- A lid for the access window in the underside of a robot's cast forearm. Behind it runs the cable harness.
- Datum: the middle of the lid's seat, x along the arm.
- Window: from x = −80 to 30, and 44 mm wide.
- The seat is a cast recess 199 × 73 mm, with M4 threads at x = ±90, y = ±27. They are 8 mm deep at x = 90; at x = −90 the wall is only 5.8 mm thick, and they run through it into the harness's room.
- It keeps out dust and fingers and takes the odd knock. The arm moves fast, so it must not rattle or weigh much.
- Opened with a hand tool a few times a year.
- One per robot, 30 a year.

The lid only has to close a hole and stay flat, so it is a plain laser-cut plate: 196 × 70 mm with 8 mm corners. That leaves 1.5 mm all round in the cast recess, which takes up the casting's spread.

It overlaps the window by 13 mm along each side. Without a gasket on the cast seat it stops fingers and coarse dust, but not the finest. Four 4.5 mm holes match the M4 threads, 8 mm in from the edges.

S235 at 2 mm weighs about 215 g. It is stiff enough between screws 180 mm apart and shrugs off knocks. An M4 × 8 button screw still reaches 6 mm into the thread. At x = −90 that brings its tip just through the wall, so no longer screw may go in there: it would reach toward the harness. The edges are tumbled, because hands meet them, and the plate is painted against rust.

The part in CadQuery (millimetres):

```python
"""Forearm hatch."""

import cadquery as cq

CLEARANCE = {3: 3.4, 4: 4.5, 5: 5.5, 6: 6.6, 8: 9, 10: 11, 12: 14, 16: 18}
HATCH_T = 2

plate = (
    cq.Workplane("XY")
    .rect(196, 70)
    .extrude(HATCH_T)
    .edges("|Z")
    .fillet(8)
    .faces(">Z")
    .workplane(origin=(0, 0, HATCH_T))
    .rarray(180, 54, 2, 2)
    .hole(CLEARANCE[4])
)

result = plate
```
